Two upright cheeks, 58 mm apart, carry a telescope mount's tilting head. This cross-piece ties them together at the rear and supports the tilt drive. Heights are from the base; sideways positions are from the middle.

- **Cheeks:** M5 screws at 76 and 111 mm height on each side; 4 mm dowels at 85 and 102 mm on one side and at 85 mm on the other.
- **Lead screw:** axis at 94.7 mm. Its 6 mm end runs in a bush 10 mm across and 6 mm long. A thrust bearing, 14 x 5 mm, takes 1 kN toward the rear.
- **Motor:** 28 mm square, axis at 67 mm, passing through the piece. It shifts 1 mm up or down.
- **Two sockets:** 11.6 mm wide and 13 mm tall, at ±21.5 mm and 58 mm height, reached from behind. Their boards mount inside with M3 screws 11 mm above and below.
- **Tilting boss:** 32 mm radius, about a point 147 mm high and 25.5 mm ahead of the piece's middle.

The thrust, the motor and both sockets share one 58 mm wide piece, so I mill it from solid 6061-T6. Bearing seats and windows are cut from the inner side in one set-up, and the side holes follow in a jig.

It is 13 mm thick. The thrust bearing sits 5 mm deep from the inside and the bush fills the rear 6 mm. The ledge behind the bearing is a ring from 10 to 14 mm across, about 75 mm², so 1 kN presses on it with 13 MPa.

The motor window is 28.6 mm wide and 30.6 mm tall, which leaves 0.3 mm all round at both ends of the motor's shift. The top stops at 119 mm, where its front corner clears the tilting boss by 1.8 mm.

The socket windows leave webs of only 1.2 mm beside the motor and 1.5 mm at the outer edge. They carry little, since the thrust enters above them, but they need light cuts.

The part in build123d (millimetres):

```python
"""South block."""

import math
from collections import namedtuple
from build123d import *

LEAD = 0.4
SEAT = 0.01
PITCH = {2.5: 0.45, 3: 0.5, 4: 0.7, 5: 0.8, 6: 1, 8: 1.25}
CORE = {2.5: 2.05, 3: 2.5, 4: 3.3, 5: 4.2, 6: 5, 8: 6.8}
GAP = 58
DOWEL_D = 4
DOWEL_IN = 5
BLOCK_DOWELS = (85, 102)
BLOCK_T = 13
BLOCK_TOP = 119
BLOCK_SCREWS = (76, 111)
BLOCK_THREAD = 8.5
ALT_MOTOR_Z = 67
THRUST_D = 14
THRUST_T = 5
PLAIN_D = 10
SOCKET_Y, SOCKET_Z = 21.5, 58
JACK_W = 11.6
JACK_L = 13
BOARD_SCREWS = 11
Form = namedtuple("Form", "pitch over back groove tooth")
HTD3 = Form(3, 0.381, 0.8, (1.05, 1.25, 0.6), ((0.88, 0), (0.42, 1.08)))
Stage = namedtuple("Stage", "form wheel pinion belt width z face")
TAKE_UP = 1  # the motor's shift each way, which tightens its belt
UP, DOWN = (Align.CENTER, Align.CENTER, Align.MIN), (Align.CENTER, Align.CENTER, Align.MAX)
CUT = Mode.SUBTRACT


def pitch_r(form, teeth):
    return form.pitch * teeth / (2 * math.pi)


def belt_legs(wheels):
    """Anticlockwise round wheels (x, y, pitch radius): for each, the heading that the belt comes with, its wrap and the run that follows."""
    runs = []
    for (x0, y0, r0), (x1, y1, r1) in zip(wheels, wheels[1:] + wheels[:1]):
        far = math.hypot(x1 - x0, y1 - y0)
        runs.append((math.atan2(y1 - y0, x1 - x0) - math.asin((r1 - r0) / far), math.sqrt(far**2 - (r1 - r0) ** 2)))
    return [(wheel, before[0], (after[0] - before[0]) % math.tau, after[1]) for wheel, before, after in zip(wheels, runs[-1:] + runs, runs)]


def belt_length(legs):
    return sum(wheel[2] * wrap + run for wheel, _, wrap, run in legs)


def pair(stage, distance):
    return [(0, 0, pitch_r(stage.form, stage.wheel)), (-distance, 0, pitch_r(stage.form, stage.pinion))]


def centres(stage):
    """The distance at which its belt is tight."""
    slack, taut = pitch_r(stage.form, stage.wheel), stage.form.pitch * stage.belt / 2
    for _ in range(40):
        middle = (slack + taut) / 2
        if belt_length(belt_legs(pair(stage, middle))) < stage.form.pitch * stage.belt:
            slack = middle
        else:
            taut = middle
    return round(middle, 2)


ALT = Stage(HTD3, 30, 16, 42, 9, 0, 10.3)
ALT_CENTRES = centres(ALT)
ALT_Z = ALT_MOTOR_Z + ALT_CENTRES


def drill(d, depth):
    Cylinder(d / 2, depth, align=DOWN, mode=CUT)


def seat(d, depth):
    """A bore with its lead-in."""
    drill(d, depth)
    Cone(d / 2, d / 2 + LEAD, LEAD, align=DOWN, mode=CUT)


def reamed(d, depth):
    """A blind hole for a dowel, drilled a little deeper."""
    drill(d, depth)
    drill(round(d) - 0.2, depth + 0.6)


def tapped(d, depth):
    """A blind thread, drilled two and a half pitches deeper."""
    drill(d, depth)
    drill(CORE[d], round(depth + 2.5 * PITCH[d], 1))


def facing(normal, *points):
    """Locations on a face that looks along normal."""
    return Locations(*[Plane(origin=p, z_dir=normal).location for p in points])


def block_sides():
    """Screw and dowel holes for the cheeks: two dowels keep the piece square to the cheek at -y, and one places the cheek at +y."""
    for side, dowels in ((-1, BLOCK_DOWELS), (1, BLOCK_DOWELS[:1])):
        with facing((0, side, 0), *[(0, side * GAP / 2, z) for z in BLOCK_SCREWS]):
            tapped(5, BLOCK_THREAD)
        with facing((0, side, 0), *[(0, side * GAP / 2, z) for z in dowels]):
            reamed(DOWEL_D - 2 * SEAT, DOWEL_IN)


GEARBOX_W = 28

face, low = BLOCK_T / 2, SOCKET_Z - 16
with BuildPart() as block:
    with Locations((0, 0, low)):
        Box(BLOCK_T, GAP, BLOCK_TOP - low, align=UP)
    block_sides()
    with facing((-1, 0, 0), (-face, 0, ALT_Z)):
        seat(THRUST_D + 0.3, THRUST_T)
        drill(PLAIN_D - 2 * SEAT, BLOCK_T)
    with BuildSketch(Plane.YZ):
        with Locations((0, ALT_MOTOR_Z)):
            RectangleRounded(GEARBOX_W + 0.6, GEARBOX_W + 0.6 + 2 * TAKE_UP, 3.2)
        with Locations((SOCKET_Y, SOCKET_Z), (-SOCKET_Y, SOCKET_Z)):
            RectangleRounded(JACK_W + 0.4, JACK_L + 0.4, 2.2)
    extrude(amount=face, both=True, mode=CUT)
    with facing((-1, 0, 0), *[(-face, y, SOCKET_Z + z) for y in (SOCKET_Y, -SOCKET_Y) for z in (BOARD_SCREWS, -BOARD_SCREWS)]):
        tapped(3, 7)

result = block.part
```
